The sail is the flooded fin on a survey vehicle's back that holds its modem and masts. Datum: hull axis below the modem's centre; x aft, z up; mm.

- Hull radius 115. A handle starts at x 240.
- Two blocks on the hull, 24 wide, take M4 × 25 screws from both sides, 8 deep, at x 14, 34 and 139, z 122.9.
- Modem: 92 across, 0.48 kg, underside at z 195; four M4 threads on a 42 circle, the first fore and aft, for M4 × 20 screws; lead in the middle.
- Masts at x 73, 112 and 151, on M8 studs. These screw into a bar 112 × 24 × 10, at x 48 to 160, z 183 to 193, held by M4 × 25 side screws at x 56 and 90.
- Drag at 5 knots: 13 N on the modem, 8 N on the tallest mast.
- Air must escape. 15 a year.

A thin hollow shape with inner bosses, wanted 15 times a year, is sintered in PA12 and painted. It floods, so pressure doesn't size it, and 3 mm walls do.

The deck is 12 thick: an M4 × 20 screw from below then reaches 8 into the modem. The mast bar goes up into a pocket from inside and leaves 2 of skin above it, thinning to 1 at its aft end, where the top begins to slope, so the studs pull on the bar and not on threads in nylon.

The flanks are 66 apart. Side screws sit in recesses 29 from the middle, which puts 8 of an M4 × 25 into block or bar. Printed bosses reach in to 0.1 from the blocks, so tightening doesn't bend the walls.

In plan the nose is round and the tail closes by 360 radius arcs to a small tip, 3 short of the handle. The front is raked, and the top slopes down aft. A 4 mm hole behind the masts lets air out.

The part in CadQuery (millimetres):

```python
"""Sail. Here x = 0 lies 67 before the modem's centre; the x constants count from the vehicle's nose, 1376 before that centre."""

import math
import cadquery as cq

HULL_R = 115
SHELL_WALL = 3
GAP = 0.3
BOSS_FLANGE_T = 2.5
BOSS_SPOT_D = 21
SAIL_X, SAIL_TOP_X, SAIL_TOP, SAIL_KNEE_X, SAIL_END, SAIL_END_Z, SAIL_EDGE = 1309, 1327, 195, 1533, 1613, 170, 2
SAIL_W, SAIL_TAPER_X, SAIL_DECK = 66, 1470, 12
MODEM_X = 1376
MAST_XS = (1449, 1488, 1527)
MAST_SCREW_XS, MAST_SCREW_Z = (1432, 1466), 188
MAST_BAR_XS, MAST_BAR_T = (1424, 1536), 10
BLOCK_W, BLOCK_CROSS = 24, (10, 6)
SAIL_BLOCKS = ((1400, (-1, 1)), (1505, (1,)))  # x, and the ends that have side screws
SIDE_SCREW_L = 25
MAST_STUD = 8
CLEARANCE = {4: 4.5}
BOSS_FACE_R = math.floor(10 * math.sqrt(HULL_R ** 2 - BOSS_SPOT_D ** 2 / 4) - 1) / 10 + BOSS_FLANGE_T  # a fitting bears on this face, so its screw's pull doesn't pass through the wall


def teardrop(front, knee, end, half, tip, bulge, z):
    """The plan of the sail: a round front, straight flanks, and arcs that close to a small tip."""
    return (
        cq.Workplane("XY", origin=(0, 0, z))
        .moveTo(front + half, -half)
        .threePointArc((front, 0), (front + half, half))
        .lineTo(knee, half)
        .radiusArc((end - tip, tip), bulge)
        .threePointArc((end, 0), (end - tip, -tip))
        .radiusArc((knee, -half), bulge)
        .close()
        .val()
    )


def plan(z, wall):
    front = (SAIL_TOP_X - SAIL_X) * (z - HULL_R) / (SAIL_TOP - HULL_R)
    return teardrop(front + wall, SAIL_TAPER_X - SAIL_X, SAIL_END - SAIL_X - 2 * wall, SAIL_W / 2 - wall, 5 - wall * 0.7, 360, z)


def slope(wall):
    knee, end = SAIL_KNEE_X - SAIL_X, SAIL_END - SAIL_X + 1
    return (
        cq.Workplane("XZ", origin=(0, SAIL_W, 0))
        .polyline([(-10, 90), (-10, SAIL_TOP + 1), (knee - 3, SAIL_TOP + 1 - wall), (end, SAIL_END_Z - wall), (end, 90)])
        .close()
        .extrude(2 * SAIL_W)
    )


def loft(bottom, top):
    return cq.Workplane(obj=cq.Solid.makeLoft([bottom, top], True))


def side_cylinders(points, d, start, length):
    """Cylinders that point out to both flanks, from start off the middle plane."""
    return (
        cq.Workplane("XZ", origin=(0, -start, 0))
        .pushPoints(points)
        .circle(d / 2)
        .extrude(length)
        .mirror("XZ", union=True)
    )


SAIL_FOOT_Z = 105
MAST_BAR_L = MAST_BAR_XS[1] - MAST_BAR_XS[0]
BLOCK_SCREWS = [(x + end * BLOCK_CROSS[0] - SAIL_X, BOSS_FACE_R + BLOCK_CROSS[1]) for x, ends in SAIL_BLOCKS for end in ends]
MAST_SCREWS = [(x - SAIL_X, MAST_SCREW_Z) for x in MAST_SCREW_XS]
SIDE_SEAT = BLOCK_W / 2 + SIDE_SCREW_L - 8  # each screw goes 8 into its block

# the room inside the shell, less the bosses that reach in to its blocks
room = (
    loft(plan(SAIL_FOOT_Z - 1, SHELL_WALL), plan(SAIL_TOP - SAIL_DECK, SHELL_WALL))
    .intersect(slope(SHELL_WALL + 1))
    .cut(side_cylinders(BLOCK_SCREWS, 13, BLOCK_W / 2 + 0.1, SAIL_W / 2))
)

mast_bar_slot = (
    cq.Workplane("XY", origin=(sum(MAST_BAR_XS) / 2 - SAIL_X, 0, MAST_SCREW_Z + MAST_BAR_T / 2))
    .rect(MAST_BAR_L + 2 * GAP, BLOCK_W + 0.2)
    .extrude(-SAIL_DECK)
    .edges("|Z")
    .fillet(3)
)

hull = cq.Workplane("YZ").circle(HULL_R + GAP).extrude(SAIL_END - SAIL_X + 1, both=True)

part = (
    loft(plan(SAIL_FOOT_Z, 0), plan(SAIL_TOP, 0))
    .intersect(slope(0))
    .edges()
    .filter(lambda e: e.BoundingBox().zmin > SAIL_END_Z - 1 and e.BoundingBox().xlen > 1)
    .fillet(SAIL_EDGE)
    .cut(room)
    .cut(mast_bar_slot)
    .cut(side_cylinders(BLOCK_SCREWS + MAST_SCREWS, 8.2, SIDE_SEAT, 15))
    .cut(side_cylinders(BLOCK_SCREWS + MAST_SCREWS, CLEARANCE[4], SIDE_SEAT - 18, 18))
    .cut(hull)
)

# modem
part = (
    part.copyWorkplane(cq.Workplane("XY", origin=(MODEM_X - SAIL_X, 0, SAIL_TOP)))
    .pushPoints([(0, 0)])
    .hole(12, SAIL_DECK + 1)
    .polarArray(42 / 2, 0, 360, 4)
    .hole(CLEARANCE[4], SAIL_DECK + 1)
)

part = (
    part.copyWorkplane(cq.Workplane("XY", origin=(0, 0, SAIL_TOP)))
    .pushPoints([(SAIL_KNEE_X + 25 - SAIL_X, 0)])
    .hole(4, 20)  # air vent
    .pushPoints([(x - SAIL_X, 0) for x in MAST_XS])
    .hole(MAST_STUD + 0.5, SAIL_DECK + 1)
)

result = part
```
